- The stop on a deadbolt: a locking tumbler's tooth stands behind it and takes the full end load of 1 kN.
- It joins two parallel steel plates, each 2.28 thick with a 3.6 hole, and must keep them 3.75 apart.
- The tumbler, 3.42 thick, slides between the plates. When the bolt is in, the stop stands in a tumbler pocket 5.45 wide.
- Measured from the middle between the plates, a fixed bed lies 8.1 away on one side and a cover 11.5 on the other; the bolt slides 18 mm between them.
- No welding; 60,000 a year.

The plates must be held at a fixed distance and the tooth needs a sound face to push on. A shouldered rivet does both in one piece. It is cold headed from C10C, which is soft enough to set, and zinc plated.

The middle is 5 mm across and 3.75 long. Its shoulders space the plates, and its diameter leaves 0.45 in the tumbler's pocket. The tumbler nearly fills the gap, so the load is shared between both ends with little bending.

Each end is 3.5 across. In double shear it carries 1,000 / (2 × 9.6) = 52 MPa, and each plate's hole bears 500 / (3.5 × 2.28) = 63 MPa.

Both ends finish as heads 5.2 across and 1.6 high. They reach 5.8 from the middle and so pass 2.3 clear of the bed. The rivet is the same both ways up, so it cannot be put in wrong.

The part in FreeCAD (millimetres):

```python
"""Shoulder rivet. The stump: its shoulders keep the tail plates apart; both ends are set."""

import FreeCAD as App
import Part
from FreeCAD import Vector

TONGUE_T = 3.75
TAIL_T = 2.28
RIVET_D = 5
RIVET_END = 3.5
RIVET_HEAD = 5.2
RIVET_HEAD_H = 1.6


def turned(profile):
    """A round solid from corners (r, z)."""
    points = [Vector(r, 0, z) for r, z in profile]
    face = Part.Face(Part.makePolygon(points + points[:1]))
    return face.revolve(Vector(0, 0, 0), Vector(0, 0, 1), 360)


RIVET_GRIP = TONGUE_T / 2 + TAIL_T
RIVET_PROFILE = [(RIVET_END / 2, RIVET_GRIP), (RIVET_HEAD / 2, RIVET_GRIP), (RIVET_HEAD / 2, RIVET_GRIP + RIVET_HEAD_H - 0.5),
                 (RIVET_HEAD / 2 - 0.5, RIVET_GRIP + RIVET_HEAD_H), (0, RIVET_GRIP + RIVET_HEAD_H)]

end = [(RIVET_D / 2, TONGUE_T / 2), (RIVET_END / 2, TONGUE_T / 2), *RIVET_PROFILE]

result = turned([(r, -z) for r, z in end[::-1]] + end)
Part.show(result)
```
